This part carries the disposable pipette tip and passes the system liquid to it. Measure down from the dosing head's underside. The head has an M6 thread, 11 mm deep, on the liquid channel, and at its mouth a recess 7 mm in diameter and 2 mm deep for a 4.5 x 1.5 O-ring.

The polypropylene tip's rim, 7.6 mm wide outside, must stop at 26 mm. Its socket is 5.6 mm wide at the mouth, 10 mm deep, and loses 0.03 mm of radius per mm. Seating pushes up with 100 N, yet the tip must never wedge: about 20 N should hold it, airtight, since the ejector has only 55 N. The ejector's sleeve, bore 6.5 mm and 13.5 mm long, slides on your part; its top moves from 11 to 21 mm. Samples have pH 4 to 9, or are alcohol. It must be exchangeable with the head in place. 30 a year.

Stopping and holding the tip are kept apart, because a plain taper pressed with 100 N would wedge. The rim stops on a step where the 6.4 mm guide ends. That ring bears on about 7.5 mm² of the tip, 13 MPa, which polypropylene stands. Below it the nose follows the socket's taper with 0.1 mm of play all round. A 3.5 x 1 O-ring sits 5 mm down in a groove with a 3.7 mm root. The socket is 5.3 mm wide there, so the ring is squeezed by a fifth; its grip of about 20 N is to be tested.

The guide runs from 4 to 26 mm, so the sleeve still has 5 mm of it at full stroke. Above is a 10 mm collar with flats 9 mm apart for a spanner, then the M6 stud, relieved to 4.6 mm where the head's O-ring sits.

It is turned from 316 bar. The channel is 3 mm wide from the top and 2 mm through the nose, which leaves 0.85 mm of wall under the groove.

The model, in FreeCAD:

```python
"""Tip cone."""

import FreeCAD as App
import Part
from FreeCAD import Vector

SIDES = (-1, 1)
TIP_MOUTH, TIP_SOCKET, TIP_TAPER = 5.6, 10, 0.03  # the socket's depth, and what its radius loses a mm
CONE_L, CONE_STUD, CONE_FLATS, CONE_RELIEF, CONE_GUIDE = 36, 9, 9, 2, 6.4
NOSE_PLAY, NOSE_LEAD, SEAL_DEEP, SEAL_ROOT, SEAL_GROOVE = 0.1, 1, 5, 3.7, 1.3  # the cone's nose in the tip, with an O-ring 3.5 x 1 that is squeezed by a fifth


def block(x0, x1, y0, y1, z0, z1):
    corner = Vector(min(x0, x1), min(y0, y1), min(z0, z1))
    return Part.makeBox(abs(x1 - x0), abs(y1 - y0), abs(z1 - z0), corner)


def outline(points):
    vectors = [Vector(x, 0, z) for x, z in points]
    return Part.Face(Part.makePolygon(vectors + vectors[:1]))


def make_tip_cone():
    """Drawn from the face that seats on the head: M6 stud with an O-ring in its relief, collar with spanner flats, the sleeve's guide, and the nose.

    The tip's rim stops on the guide's end, so it never wedges: only the nose's O-ring holds it, with about 20 N."""
    shoulder, guide, root = TIP_SOCKET - CONE_L, CONE_GUIDE / 2, SEAL_ROOT / 2
    nose = lambda deep: (TIP_MOUTH / 2 - NOSE_PLAY - TIP_TAPER * deep, shoulder - deep)
    lead, low, high = nose(TIP_SOCKET - NOSE_LEAD), nose(SEAL_DEEP + SEAL_GROOVE / 2), nose(SEAL_DEEP - SEAL_GROOVE / 2)
    half = [(1, -CONE_L), (lead[0] - NOSE_LEAD, -CONE_L), lead, low, (root, low[1]), (root, high[1]), high, nose(0), (guide, shoulder), (guide, -4), (5, -4), (5, 0),
            (2.3, 0), (2.3, CONE_RELIEF), (3, CONE_RELIEF), (3, CONE_STUD - 0.7), (2.3, CONE_STUD), (1.5, CONE_STUD), (1.5, 16 - CONE_L), (1, 15.7 - CONE_L)]
    cone = outline(half).revolve(Vector(0, 0, 0), Vector(0, 0, 1), 360)
    for side in SIDES:
        cone = cone.cut(block(-5, 5, side * CONE_FLATS / 2, side * CONE_FLATS, -4, 0))
    return cone


result = make_tip_cone()
Part.show(result)
```
